Here is the moving half of a knee prosthesis's air damper. Heights are from the damper's lower pivot, at the top of the stroke; the piston goes down 45 mm.

The 30 mm bore ends at 88. A boss on the cap, 15.5 mm across, hangs from there to 79. The rod, 10 mm, ends at 71. A hollow M6 screw enters it from below and clamps with an 8.5 mm face at 69. Round that face a loose rubber flap, 14.6 mm across, lies against the piston's underside. The return spring, 15.6 mm inside and 19.2 outside, pushes up at 74.2. It stands in a cup of 20 mm bore whose rim can be at 30.

It carries an O-ring 26 x 2 and a guide ring 30 x 27 x 2.5. Pressure reaches 8 bar from below. On the way up, air must return slowly past the flap. 200 a year.

To keep the stroke in a short barrel, the piston is a cup round the cap's boss. A dish of 16.2 mm goes down to 77, and the skirt round it, 29.7 mm across, carries both grooves up to a top face at 86. The guide ring sits in the lower groove, so it takes the side load and the O-ring only seals.

Under the dish a 6 mm deep socket centres the rod, and a 2 mm web is clamped between rod and screw. An 18.6 mm hub takes the spring, and a 14.8 mm pilot centres it. At the bottom of the stroke the hub enters the 20 mm cup if that stands at its highest, and the skirt still stays 2 mm above its rim.

The air's way back is a 1 mm hole that narrows to a 0.5 mm jet, 6.2 mm off centre, where the flap covers it. 6061-T6 keeps the moving mass low. All but this hole is turned.

The model, in FreeCAD:

```python
"""Piston."""

import math
import FreeCAD as App
import Part
from FreeCAD import Vector

BORE = 30
ROD_D = 10
MOVING_W = 2.65
MOVING_DEPTH = 1.7
PISTON_TOP, PISTON_RIM, PISTON_DISH, DISH_D, SPRING_SEAT, PISTON_FOOT, PISTON_PILOT_D = 86, 77.2, 77, 16.2, 74.2, 69, 14.8
PISTON_PLAY = 0.3
BAND_Z = 78.2
BAND_T = 1.5
PISTON_SEAL_Z = 82
PISTON_HUB_D = 18.6
PISTON_HOLE_D = 6.2
RETURN_R, RETURN_D, RETURN_DEPTH, JET_D = 6.2, 1, 6.5, 0.5  # the way back for the air: its jet cushions the end of extension
ROD_END = 71
EASE = 0.3


def half_section(points):
    """The closed (radius, z) outline of a turned piece, on the XZ plane."""
    corners = [Vector(r, 0, z) for r, z in points]
    return Part.Face(Part.makePolygon(corners + corners[:1]))


def drill_point(d):
    return d / 2 / math.tan(math.radians(59))


def drilled_hole(d, depth, top):
    bottom = top - Vector(0, 0, depth)
    point = drill_point(d)
    hole = Part.makeCylinder(d / 2, depth, bottom)
    return hole.fuse(Part.makeCone(0, d / 2, point, bottom - Vector(0, 0, point)))


def piston_outside():
    r, pilot, hub = (BORE - PISTON_PLAY) / 2, PISTON_PILOT_D / 2, PISTON_HUB_D / 2
    band, seal = BORE / 2 - BAND_T, BORE / 2 - MOVING_DEPTH
    return [(pilot, PISTON_FOOT), (pilot, SPRING_SEAT), (hub, SPRING_SEAT), (hub, PISTON_RIM), (r - EASE, PISTON_RIM), (r, PISTON_RIM + EASE),
            (r, BAND_Z), (band, BAND_Z), (band, BAND_Z + MOVING_W), (r, BAND_Z + MOVING_W),
            (r, PISTON_SEAL_Z), (seal, PISTON_SEAL_Z), (seal, PISTON_SEAL_Z + MOVING_W), (r, PISTON_SEAL_Z + MOVING_W), (r, PISTON_TOP - EASE), (r - EASE, PISTON_TOP)]


def piston_inside():
    return [(DISH_D / 2, PISTON_TOP), (DISH_D / 2, PISTON_DISH), (ROD_D / 2, PISTON_DISH), (ROD_D / 2, ROD_END), (PISTON_HOLE_D / 2, ROD_END), (PISTON_HOLE_D / 2, PISTON_FOOT)]


piston = half_section([*piston_outside(), *piston_inside()]).revolve(Vector(0, 0, 0), Vector(0, 0, 1), 360)
piston = piston.cut(drilled_hole(RETURN_D, RETURN_DEPTH, Vector(RETURN_R, 0, PISTON_DISH)))
piston = piston.cut(Part.makeCylinder(JET_D / 2, PISTON_DISH - PISTON_FOOT, Vector(RETURN_R, 0, PISTON_FOOT)))

result = piston
Part.show(result)
```
